- Seats the battery on the plastic tank of a spraying drone.
- Datum: the middle of four M4 threads in the tank, at (±92, ±98) mm; y is the direction of flight.
- The threads stand 3 mm proud of the tank's deck. Shrinkage varies the distance between opposite ones by ±3 mm, along lines through the middle.
- Battery: 172 wide, 236 long (along y), 90 high, 4.3 kg. It rests on four foam pads, 40 x 30 x 3 mm, at (±62, ±55).
- A 25 mm strap goes round battery and tray at y = 0.
- To change it, the battery is lifted 12 mm and drawn out along y.
- Room at the threads' height: 205 mm wide, 140 mm to the rear.
- Load: 3 g, 127 N, in any direction.
- Pesticide mist.
- 2,000 yearly.

The tray must hold the pack lengthwise yet release it after a 12 mm lift. Two lugs, 24 mm wide, are bent up 1 mm beyond the pack's ends. They stand 14 mm high from the tray's underside, so they catch the lowest 8.5 mm of the pack. Lifted 12 mm, it clears them by 3.5 mm.

At 3 g a lug takes 127 N, at worst at its top edge, 12.75 mm above the middle of the sheet: 127 x 12.75 / (24 x 2.5² / 6) = 65 MPa. 5052-H32 yields at about 190 and takes the 2.5 mm inside radius, a tight bend for a hardened 6061-T6.

Four slots, 4.8 x 7.5 mm, point at the middle. Opposite screws can shift by ±3.5 mm together, while the flanks keep the tray centred.

Without its lugs the sheet is 199 x 228 mm. Slots at x = ±87 lead the strap down just beside the pack. Four windows take out weight and leave metal under the pads. Laser cutting and two bends need no special tool; the tray is then anodised.

Upward, 3 g sets the sheet's thickness. The strap pulls midway between screws 196 mm apart, where windows and slots leave 55 mm of sheet running lengthwise. A 1.52 mm sheet would bear 127 x 196 / 4 / (55 x 1.52² / 6) = 294 MPa, against 190: it would yield, and the pack could rise clear of the lugs. At 2.5 mm the stress is 109 MPa.

The lugs' height follows from the same pull. The sheet's middle rises by 127 x 196³ / (48 x 70,000 x 55 x 2.5³ / 12) = 4 mm, and the lugs, 21 mm beyond the screws, dip by 3 x 4 / 196 x 21 = 1.3 mm. Of the 8.5 mm that they catch, this leaves 3 mm for the strap's stretch, so the strap must be pulled tight.

CAD program (FreeCAD, mm):

```python
"""Battery tray."""

import math
import FreeCAD as App
import Part
from FreeCAD import Vector

PLATE_T = 2.5  # the strap's upward pull bends the sheet
SHRINK_SLOT_W = 4.8
TRAY_SLOT_L = 7.5
BATTERY_SIZE = (172, 236, 90)
TRAY_W = 199
TRAY_SCREWS = (92, 98)
TRAY_LUG = (24, 14)
STRAP_W = 25


def corners(x, y):
    return [(-x, -y), (x, -y), (x, y), (-x, y)]


def rounded_plate(width, length, radius, x=0, y=0):
    """A plate with rounded corners, centred on x, y."""
    box = Part.makeBox(width, length, PLATE_T, Vector(x - width / 2, y - length / 2, 0))
    upright = [e for e in box.Edges if e.BoundBox.ZLength > PLATE_T / 2]
    return box.makeFillet(radius, upright)


def slot(length, width, x, y, angle):
    """A slot's cutter through the plate, centred on x, y; length is overall."""
    r = width / 2
    c = length / 2 - r
    wire = Part.Wire([
        Part.LineSegment(Vector(-c, -r, 0), Vector(c, -r, 0)).toShape(),
        Part.Arc(Vector(c, -r, 0), Vector(c + r, 0, 0), Vector(c, r, 0)).toShape(),
        Part.LineSegment(Vector(c, r, 0), Vector(-c, r, 0)).toShape(),
        Part.Arc(Vector(-c, r, 0), Vector(-c - r, 0, 0), Vector(-c, -r, 0)).toShape(),
    ])
    cutter = Part.Face(wire).extrude(Vector(0, 0, PLATE_T))
    cutter.Placement = App.Placement(Vector(x, y, 0), App.Rotation(Vector(0, 0, 1), angle))
    return cutter


def shrink_slots(screws, length):
    """Four slots that point at a plate's middle: the inserts move along them as the tank shrinks, and their flanks keep the plate centred."""
    return [slot(length, SHRINK_SLOT_W, x, y, math.degrees(math.atan2(y, x)))
            for x, y in corners(*screws)]


def tray_flat(lug_reach):
    """The tray's flat part; the roots of its two lugs reach that far from the middle, to where the bends begin."""
    flat = rounded_plate(TRAY_W, BATTERY_SIZE[1] - 8, 8)
    flat = flat.fuse(rounded_plate(TRAY_LUG[0], 2 * lug_reach, 0.5)).removeSplitter()
    cutters = shrink_slots(TRAY_SCREWS, TRAY_SLOT_L)
    for side in (-1, 1):
        cutters.append(slot(STRAP_W + 5, 4, side * (BATTERY_SIZE[0] + 2) / 2, 0, 90))
        cutters.append(rounded_plate(76, 92, 8, y=side * 52))
        cutters.append(rounded_plate(30, 66, 8, x=side * 60))
    return flat.cut(cutters)


inside, bend = BATTERY_SIZE[1] / 2 + 1, PLATE_T
outside = inside + PLATE_T
root = inside - bend
bend_z = PLATE_T + bend
diagonal = math.sqrt(0.5)


def lug_point(y, z):
    return Vector(-TRAY_LUG[0] / 2, y, z)


def bend_middle(radius):
    return lug_point(root + radius * diagonal, bend_z - radius * diagonal)


profile = Part.Wire([
    Part.Arc(lug_point(root, 0), bend_middle(bend + PLATE_T), lug_point(outside, bend_z)).toShape(),
    Part.LineSegment(lug_point(outside, bend_z), lug_point(outside, TRAY_LUG[1])).toShape(),
    Part.LineSegment(lug_point(outside, TRAY_LUG[1]), lug_point(inside, TRAY_LUG[1])).toShape(),
    Part.LineSegment(lug_point(inside, TRAY_LUG[1]), lug_point(inside, bend_z)).toShape(),
    Part.Arc(lug_point(inside, bend_z), bend_middle(bend), lug_point(root, PLATE_T)).toShape(),
    Part.LineSegment(lug_point(root, PLATE_T), lug_point(root, 0)).toShape(),
])
lug = Part.Face(profile).extrude(Vector(TRAY_LUG[0], 0, 0))
lugs = [lug, lug.mirror(Vector(0, 0, 0), Vector(0, 1, 0))]

tray = tray_flat(root).multiFuse(lugs).removeSplitter()

result = tray
Part.show(result)
```
